- Joins a servo motor to a strain wave reducer above it, and seats both in a robot's base. 500 a year.
- Motor: Ø50 h7 pilot, 3 mm high; four M4 screws on Ø70; shaft 30 mm long, whose end must stand 14.5 mm past the reducer's face. Sealed by a 54 × 1.5 O-ring.
- Reducer: Ø110 h7, with an Oldham coupling at its input; on Ø102 twelve M4 clearance holes from 15°, and two M4 threads at 0° and 180°. Sealed by a 90 × 1.5 O-ring. Inside Ø87.5 its thin diaphragm flexes and must touch nothing.
- Base: Ø114 bore; its shelf, open to Ø92, lies 5 mm below the reducer's face and has twelve M4 threads in line with the reducer's holes. A 4.3 mm hole at 90° on Ø102 can clock the unit.
- The bores that seat motor and reducer concentric within 0.02 mm; 135 N m peak.
- No grease may leak past the motor's face; its shaft has its own seal.

Concentricity within 0.02 mm decides the process. The Ø110 register and the Ø50 pilot bore are turned in one chucking, both to H6, in 6061-T6. The outside is 0.08 mm loose in the base, so the base's bore cannot pull them out of line. The h7 pilots have play in these bores: at worst the motor sits 0.02 mm off its bore's axis and the reducer 0.03 mm. The reducer's Oldham coupling is there to take up such an offset.

The shaft's length sets 15.5 mm between motor and reducer. A 5 mm rim lies on the shelf under the reducer's twelve screws, and a 5 mm lip stands up round the reducer. Two countersunk holes from below take screws that make motor, flange and reducer one unit before it is lowered in. A pressed 4 mm pin clocks it.

Inside Ø87.5 the face is 1.5 mm lower, so the diaphragm moves freely. The motor's M4 threads are blind, with 2.4 mm of metal left above the drilled hole and 1.4 mm above the drill's point, and each face has an O-ring groove. Grease has no way past the screws.

The model, in build123d:

```python
"""Motor flange."""

import math
from collections import namedtuple
from build123d import *

def ring(r, count, start=0.0, x=0.0):
    """Points evenly spaced on a circle about (x, 0)."""
    turns = [math.radians(start + 360 * k / count) for k in range(count)]
    return [(x + r * math.cos(a), r * math.sin(a)) for a in turns]


PITCH = {3: 0.5, 4: 0.7, 5: 0.8, 6: 1.0, 8: 1.25}
CLEAR = {3: 3.4, 4: 4.5, 5: 5.5, 6: 6.6, 8: 9}
COUNTERSINK = 9.2  # for ISO 10642 M4
RUN_OUT = 3  # pitches of drilled hole under a blind thread
LEAD_IN = 0.5
PILOT_PLAY = 0.08
PRESS = 0.02
CORD, GROOVE_W, GROOVE_H = 1.5, 2, 1.15  # O-rings and their grooves
Servo = namedtuple("Servo", "frame corner pilot circle shaft reach flange stator brake encoder key_w key_l")
SERVO_400 = Servo(60, 80, 50, 70, 14, 30, 7.5, 73.5, 0, 22, 5, 16)
Wave = namedtuple("Wave", "outside output ring_l length flex outer_circle inner_circle screw big_seal small_seal")
WAVE_25 = Wave(110, 85, 22, 34, 62.4, 102, 77, 4, 90, 66)
RING_SCREWS = 12
WEB = 15.5  # between a joint's motor and its reducer; the motor's threads stay blind in it, so that no grease passes
DIAPHRAGM_GAP = 1.5
RIM_LAND = 1
MOTOR_THREAD = 9.5
MOTOR_SEAL = 54
FLANGE_D, FLANGE_RIM, FLANGE_LIP, FLANGE_BOSS_D = 114, 5, 5, 88  # the motor flange's lip centres the reducer on the motor
RETAINERS = ring(WAVE_25.outer_circle / 2, 2)
FLANGE_PIN = [(0, WAVE_25.outer_circle / 2)]
FLANGE_PIN_D = 4
DOWN = (Align.CENTER, Align.CENTER, Align.MAX)


def facing(z, up):
    """A face at height z, into which holes go upward or downward."""
    return Plane((0, 0, z), x_dir=(1, 0, 0), z_dir=(0, 0, -1 if up else 1))


def spots(face, points):
    """Places on a face; a face that looks down keeps the points' x and y."""
    flip = -1 if face.z_dir.Z < -0.5 else 1
    return Locations(*[face.location * Pos(x, flip * y) for x, y in points])


def sink(face, points, d, depth, lead=0.0):
    """Round holes into a face, with a lead-in if a part slides in."""
    with spots(face, points):
        Cylinder(d / 2, depth, align=DOWN, mode=Mode.SUBTRACT)
        if lead:
            Cone(d / 2, d / 2 + lead, lead, align=DOWN, mode=Mode.SUBTRACT)


def tap(face, points, d, depth):
    """Blind threads, with the tap drill's run-out."""
    sink(face, points, d, depth)
    sink(face, points, d - PITCH[d], depth + RUN_OUT * PITCH[d])


def countersink(face, points):
    with spots(face, points):
        Cone(CLEAR[4] / 2, COUNTERSINK / 2, (COUNTERSINK - CLEAR[4]) / 2, align=DOWN, mode=Mode.SUBTRACT)


def section(*outline):
    """A half section (radius, height) to revolve about z."""
    with BuildSketch(Plane.XZ) as s:
        Polygon(*outline, align=None)
    return s.sketch


def seal_groove(z, bore, up):
    r, floor = (bore + CORD - GROOVE_W) / 2, z + up * GROOVE_H
    revolve(section((r, z), (r + GROOVE_W, z), (r + GROOVE_W, floor), (r, floor)), Axis.Z, mode=Mode.SUBTRACT)


def diaphragm_d(wave):
    """A hat flexes inside this diameter; its rim and O-ring lie outside."""
    return wave.big_seal + CORD - GROOVE_W - 2 * RIM_LAND


SHELF_SCREWS = ring(WAVE_25.outer_circle / 2, RING_SCREWS, 15)


def servo_holes(servo):
    return ring(servo.circle / 2, 4, 45)


def motor_flange_section():
    """z = 0 lies on the motor. The reducer's register and the motor's pilot are one bore in two steps."""
    r, bore, register, c = (FLANGE_D - PILOT_PLAY) / 2, SERVO_400.pilot / 2, WAVE_25.outside / 2, LEAD_IN
    boss, seat, top, relief = FLANGE_BOSS_D / 2, WEB - FLANGE_RIM, WEB + FLANGE_LIP, diaphragm_d(WAVE_25) / 2
    outside = [(boss - c, 0), (boss, c), (boss, seat), (r - c, seat), (r, seat + c), (r, top)]
    return outside, [(register + c, top), (register, top - c), (register, WEB), (relief, WEB), (relief, WEB - DIAPHRAGM_GAP), (bore, WEB - DIAPHRAGM_GAP), (bore, c), (bore + c, 0)]


outside, inside = motor_flange_section()
with BuildPart() as p:
    revolve(section(*outside, *inside), Axis.Z)
    sink(facing(WEB, False), SHELF_SCREWS + RETAINERS, CLEAR[4], WEB)
    countersink(facing(WEB - FLANGE_RIM, True), RETAINERS)
    sink(facing(WEB, False), FLANGE_PIN, FLANGE_PIN_D - PRESS, WEB)
    tap(facing(0, True), servo_holes(SERVO_400), 4, MOTOR_THREAD)
    seal_groove(0, MOTOR_SEAL, 1)
    seal_groove(WEB, WAVE_25.big_seal, -1)

result = p.part
```
